A robot arm shows its state by a band of light just behind the tool, visible from every side. We need the piece that the light shines through.

It sits between two flat metal faces, 9.5 mm apart and both Ø74, and its outside should be flush with them. On each face lies a soft gasket, Ø70.2 to Ø73.8, 1.0 mm thick when free; it must be squeezed to 0.8 mm. Four metal posts stand inside and reach out to Ø69.6. They carry the clamping force, so your piece feels only the gaskets and the odd knock. The lamps sit between the posts. Splash from outside must not get in (IP54). Plan for 1,200 a year.

The piece must pass light, survive knocks and press evenly on two gaskets. Polycarbonate does the first two, and an unbroken ring does the third while showing light all round.

Its height follows from the gap: 9.5 − 2 × 0.8 = 7.9 mm. The outside is Ø74, and the Ø70 bore clears the posts by 0.2 mm. That leaves a 2 mm wall.

I injection mould it. Both sides lean by 0.1 mm over the height, about 0.7°, so the wall narrows to 1.8 mm at one end. That end still covers the whole 1.8 mm width of its gasket. With this taper the ring forms in a groove in one mould half, against a flat second half. The mould needs no slides, which keeps it cheap enough for 1,200 a year, and the parting line falls on an edge beside a gasket.

The model, in FreeCAD:

```python
"""Light ring."""

import FreeCAD as App
import Part
from FreeCAD import Vector

LIGHT_WIDTH, LIGHT_WALL = 9.5, 2
LIGHT_GAP = 0.8

r, draft, top = 37, 0.1, LIGHT_WIDTH - 2 * LIGHT_GAP

outside = Part.makeCone(r, r - draft, top)
bore = Part.makeCone(r - LIGHT_WALL, r - LIGHT_WALL + draft, top)

result = outside.cut(bore)
Part.show(result)
```
